Stopper for the 50 ml water tank of a window cleaning robot. The user opens it with a fingernail, fills the tank and presses it shut, and it should then vanish into the cover's surface.

Take the top of the tank's neck as height 0. The neck's hole is 8 mm there, 7.9 mm at its lower end at -4.6, and opens into the tank. Round the neck the cover has a round-ended recess, 26.3 x 14.3 mm, its floor at 0 and its sides opening by 1°. The cover's surface crosses the recess at a slope, from about 5.8 mm high at one long side to 2.2 at the other.

As the tank empties, air must get in, yet no water may get out. The robot works upright on the pane, so the hole lies sideways. Turned over for a cloth change, it has up to 36 mm of water above it. Tap water, 0 to 40 °C. 50,000 a year.

It must seal, flex and be pulled out by a nail many times, so I press it in silicone as a single piece.

The stem is 8.5 mm in an 8 mm hole and seals by its own squeeze. Below the neck a 9.1 mm barb springs out behind the edge and holds the plug in. A 5 mm hollow up the stem lets both fold inward, so a thumb can push it home. The barb strips from the mould in the same way.

The flap is 26 x 14 mm, with 0.15 mm of gap at its foot, and its top follows the cover's slope so that it lies flush. A notch at one end is for the nail. With upright walls and a tongue of flap for its floor it would give no real hold, since the tongue lies on the recess and the nail finds nothing to lift. So the notch goes right through the flap, 9 mm wide at the edge and 5 mm long, to take the tip of a fingernail. Its lowest 1.8 mm runs 1.5 mm further in, under the flap. That leaves a lip 2.3 mm thick at its middle, where an undercut above a tongue would leave about 1.2 mm, which folds up and lets the nail slip. Toward the cover's low side the lip thins to 0.8 mm, so a short nail gets under it there. So thin a lip folds up too, and the nail must work along to the thicker middle before it lifts. The notch opens upward and its foot downward, so neither needs an undercut in the mould.

Air enters through a 0.6 mm pinhole. Surface tension holds water back there up to about 4 x 0.072 / 0.0006 = 480 Pa, or 49 mm of water, against the 36 mm asked. The pinhole is only 1.2 mm long, with a wider mouth above, so its core pin stays short.

The model, in FreeCAD:

```python
"""Filler plug. Flap that lies flush with the crown, with a nail notch, a barbed stopper and a pinhole that lets air in but holds water back.

Z points out of the tank. The top of the tank's neck, height 0 in the brief, is at z = 60 here, and the neck's axis at x = 123, y = 0.
The figures down to CROWN_R shape the robot's cover, whose top, the crown, trims the flap."""

import FreeCAD as App
import Part
from FreeCAD import Vector
import math

WHEEL_X = 73.5
END_R = 68                      # half width at the round ends
CREASE = 58.5
CROWN = 68
FLANK = 1.4                     # the flanks lean in from the seam
CROWN_RUN, CROWN_R = 25, 120
TANK_TOP = 55.4
FILLER_X, FILLER_D, FILLER_Z, FLAP_L, FLAP_W = 123, 8, 60, 26, 14


def turned(*corners):
    """A body of revolution about Z, from corners (radius, z)."""
    points = [Vector(x, 0, z) for x, z in corners]
    face = Part.Face(Part.makePolygon(points + points[:1]))
    return face.revolve(Vector(0, 0, 0), Vector(0, 0, 1), 360)


def peg(d, z0, z1, draft=0.7, at=(0, 0)):
    """A round boss or hole, d across at z0, that narrows toward z1 by the draft."""
    tip = d / 2 - math.tan(math.radians(draft)) * abs(z1 - z0)
    return turned((0, z0), (d / 2, z0), (tip, z1), (0, z1)).translated(Vector(at[0], at[1], 0))


def crown_body():
    """The top cover's round end, as a ring under the curve of the crown."""
    slope = math.atan2(CROWN - CREASE, CROWN_RUN - FLANK)
    inner = END_R - CROWN_RUN - CROWN_R * math.tan(slope / 2)   # where the crown turns flat

    # the profile stands on the far side of the axis, which keeps the seam clear of the flap
    def spot(angle):
        return Vector(WHEEL_X - inner - CROWN_R * math.sin(angle), 0, CROWN - CROWN_R + CROWN_R * math.cos(angle))

    top, middle, low = spot(0), spot(slope / 2), spot(slope)
    foot_in, foot_out = Vector(top.x, 0, CREASE), Vector(low.x, 0, CREASE)
    wire = Part.Wire([
        Part.Arc(top, middle, low).toShape(),
        Part.makeLine(low, foot_out),
        Part.makeLine(foot_out, foot_in),
        Part.makeLine(foot_in, top),
    ])
    return Part.Face(wire).revolve(Vector(WHEEL_X, 0, 0), Vector(0, 0, 1), 360)


def flap_body():
    """The flap with its round ends, up to the crown's full height."""
    x0, x1 = FILLER_X - FLAP_W / 2, FILLER_X + FLAP_W / 2
    y = FLAP_L / 2 - FLAP_W / 2
    a, b = Vector(x0, -y, FILLER_Z), Vector(x1, -y, FILLER_Z)
    c, d = Vector(x1, y, FILLER_Z), Vector(x0, y, FILLER_Z)
    wire = Part.Wire([
        Part.Arc(a, Vector(FILLER_X, -FLAP_L / 2, FILLER_Z), b).toShape(),
        Part.makeLine(b, c),
        Part.Arc(c, Vector(FILLER_X, FLAP_L / 2, FILLER_Z), d).toShape(),
        Part.makeLine(d, a),
    ])
    return Part.Face(wire).extrude(Vector(0, 0, CROWN - FILLER_Z))


r, end, at = FILLER_D / 2, TANK_TOP - 1.8, (FILLER_X, 0)

plug = flap_body().common(crown_body())
stopper = turned((0, end), (r - 0.3, end), (r + 0.55, TANK_TOP - 0.6), (r + 0.55, TANK_TOP - 0.3),
                 (r + 0.25, TANK_TOP), (r + 0.25, FILLER_Z), (0, FILLER_Z))
plug = plug.fuse(stopper.translated(Vector(FILLER_X, 0, 0))).removeSplitter()

plug = plug.cut(peg(0.6, FILLER_Z, CROWN, 0, at))
plug = plug.cut(peg(1.8, FILLER_Z + 2.7, CROWN, -1, at))
plug = plug.cut(peg(5, end, FILLER_Z + 1.5, 2, at))

# nail notch, right through the flap; its wider foot leaves a lip to lift by
notch = turned((0, FILLER_Z - 1), (6.5, FILLER_Z - 1), (6.5, FILLER_Z + 1.8), (5, FILLER_Z + 1.8), (5, CROWN), (0, CROWN))
plug = plug.cut(notch.translated(Vector(FILLER_X, FLAP_L / 2, 0)))

result = plug.removeSplitter()
Part.show(result)
```
